This is the middle section of a small servo motor's frame. It holds the stator, joins the two end shields and leads about 50 W to them. Distances run rearward from the front joint face; X is across, Y up.

- Rear joint face at 74 mm.
- Each shield enters with a spigot of 71.97 mm, 5 long, carrying an O-ring of 1.5 cord. Both must share one axis within 0.03: the rotor has 0.5 mm of clearance.
- Shield screws: M4, in front on 70 (X) x 49.5 (Y), entering 9.5; at the rear on 66 x 47, entering 9.
- Stator pack: 68.1 mm across, from 20 to 52, put in from the rear. It must stay tight at 80 °C.
- A 3 mm dowel in the pack, centred at radius 33.6 and 300° from X, passes on 3 N m.
- Four M6 mounting screws in front, with 10 mm heads on a 100 circle at 45°, must be reachable from behind.
- 6,000 a year.

One section serves the whole length, so it is extruded in 6063-T6, which conducts heat well, and sawn a little over length. Both joint faces are then turned square to the bores, 74 mm apart. The profile is 77 mm square. A channel at each corner, with a 5.5 mm root radius, leaves room for the M6 heads and a key. The dowel's slot, 3.4 wide, is extruded too and needs no milling.

The stator's seat is bored to 68, so the pack sits 0.1 tight. About 0.05 of that goes at 80 °C, and the slot takes the torque in any case. In front of the seat the bore stays at 66, which leaves a 1 mm shoulder at 20 mm to stop the pack. Behind it the bore opens to 69, so the hot housing drops over the pack freely until the seat.

Both registers are 72 mm, 5.5 deep, with a lead-in that spares the O-rings. They are bored in one chucking with the seat, which keeps the air gap even. The M4 threads are 11 deep, more than the screws enter.

The part in FreeCAD (millimetres):

```python
"""Housing. z = 0 is the front joint face and Z points forward, so the rear joint face is at z = -74.

STACK_FRONT and STACK_BACK count from the front shield's flange face, 11 in front of the joint face.
"""

import FreeCAD as App
import Part
from FreeCAD import Vector
from math import radians, sqrt, tan

FLANGE_T = 11
BODY = 77
HOUSING_L = 74
CHANNEL, CHANNEL_R, RIDGE_R = 29, 5.5, 3.5
REGISTER_D = 72
REGISTER_BORE_L = 5.5
LEAD_IN_L, LEAD_IN_R = 1.1, 0.5
THREADS = {2.5: (0.45, 2.9), 3: (0.5, 3.4), 4: (0.7, 4.5), 5: (0.8, 5.5)}
FRONT_SCREW_GRID = (70, 49.5)
REAR_SCREW_GRID = (66, 47)
BODY_THREAD_L = 11
SHEET, SHEETS, STACK_FRONT = 0.5, 64, -31
STACK = SHEET * SHEETS
STATOR_D = 68
STATOR_KEY = (3, 20)
STATOR_KEY_R = 33.6
STATOR_KEY_ANGLE = 300
KEY_SLOT_PLAY = 0.4
PROFILE_BORE, STATOR_RELIEF_D = 66, 69
HOUSING_Z = -FLANGE_T
STACK_BACK = STACK_FRONT - STACK
STATOR_STOP, STATOR_SEAT_END = STACK_FRONT - HOUSING_Z, STACK_BACK - HOUSING_Z - 2  # in the housing


def slope(angle):
    return tan(radians(angle))


def grid(width, height, centre=(0, 0)):
    return [(centre[0] + i * width / 2, centre[1] + k * height / 2) for i, k in ((1, 1), (-1, 1), (-1, -1), (1, -1))]


def outline(*corners):
    """A closed outline in XY with square corners; a corner's third number is its radius."""
    points = [Vector(x, y, 0) for x, y, r in corners]
    arcs = []
    for i, (x, y, r) in enumerate(corners):
        p = points[i]
        u = (points[i - 1] - p).normalize()
        v = (points[(i + 1) % len(points)] - p).normalize()
        arcs.append((p + u * r, p + (u + v) * (r * (1 - sqrt(0.5))), p + v * r))
    edges = []
    for i, (start, middle, end) in enumerate(arcs):
        edges.append(Part.Arc(start, middle, end).toShape())
        edges.append(Part.LineSegment(end, arcs[(i + 1) % len(arcs)][0]).toShape())
    return Part.Face(Part.Wire(edges))


def turned(*corners):
    """A solid of revolution about Z from the corners (r, z) of its half section."""
    points = [Vector(r, 0, z) for r, z in corners]
    face = Part.Face(Part.makePolygon(points + points[:1]))
    return face.revolve(Vector(0, 0, 0), Vector(0, 0, 1), 360)


def tap_drill(size):
    return size - THREADS[size][0]


def drill_depth(size, thread_length):
    return thread_length + 2 * THREADS[size][0]


def tapped_hole(size, length):
    """The room of a blind thread and its drill, from z = 0 down."""
    r, depth = tap_drill(size) / 2, drill_depth(size, length)
    return turned((0, 0), (size / 2, 0), (size / 2, -length), (r, -length), (r, -depth), (0, -depth - r / slope(59)))


def register_bore(face, way):
    """Corners of a register bore with the O-ring's lead-in, from the joint face inward."""
    r = REGISTER_D / 2
    return [(r + LEAD_IN_R, face), (r, face + way * LEAD_IN_L), (r, face + way * REGISTER_BORE_L)]


def key_slot(width):
    """A slot with its round end at the stator's key; it runs inward, into the bore."""
    w, inner = width / 2, STATOR_KEY_R - 4
    a, b = Vector(inner, -w, 0), Vector(STATOR_KEY_R, -w, 0)
    c, d = Vector(STATOR_KEY_R, w, 0), Vector(inner, w, 0)
    wire = Part.Wire([
        Part.LineSegment(a, b).toShape(),
        Part.Arc(b, Vector(STATOR_KEY_R + w, 0, 0), c).toShape(),
        Part.LineSegment(c, d).toShape(),
        Part.LineSegment(d, a).toShape(),
    ])
    wire.rotate(Vector(0, 0, 0), Vector(0, 0, 1), STATOR_KEY_ANGLE)
    return Part.Face(wire)


def housing_profile():
    """The extruded section: a channel at each corner lets a key reach the mounting bolts."""
    h = BODY / 2
    quarter = [(h, CHANNEL, RIDGE_R), (CHANNEL, CHANNEL, CHANNEL_R), (CHANNEL, h, RIDGE_R)]
    corners = []
    for _ in range(4):
        corners += quarter
        quarter = [(-y, x, r) for x, y, r in quarter]
    return outline(*corners)


seat = STATOR_D / 2
along = Vector(0, 0, -HOUSING_L)
housing = housing_profile().extrude(along)
housing = housing.cut(Part.makeCylinder(PROFILE_BORE / 2, HOUSING_L, along))
housing = housing.cut(key_slot(STATOR_KEY[0] + KEY_SLOT_PLAY).extrude(along))

# registers, the stator's shoulder and seat, and the relief that it drops through
housing = housing.cut(turned(
    (0, 0), *register_bore(0, -1), (PROFILE_BORE / 2 - 1, -REGISTER_BORE_L), (PROFILE_BORE / 2 - 1, STATOR_STOP),
    (seat, STATOR_STOP), (seat, STATOR_SEAT_END), (STATOR_RELIEF_D / 2, STATOR_SEAT_END - 2),
    (STATOR_RELIEF_D / 2, REGISTER_BORE_L - HOUSING_L), *register_bore(-HOUSING_L, 1)[::-1], (0, -HOUSING_L)))

front_hole = tapped_hole(4, BODY_THREAD_L)
for x, y in grid(*FRONT_SCREW_GRID):
    housing = housing.cut(front_hole.translated(Vector(x, y, 0)))
rear_hole = front_hole.rotated(Vector(0, 0, 0), Vector(1, 0, 0), 180)
for x, y in grid(*REAR_SCREW_GRID):
    housing = housing.cut(rear_hole.translated(Vector(x, y, -HOUSING_L)))

result = housing.removeSplitter()
Part.show(result)
```
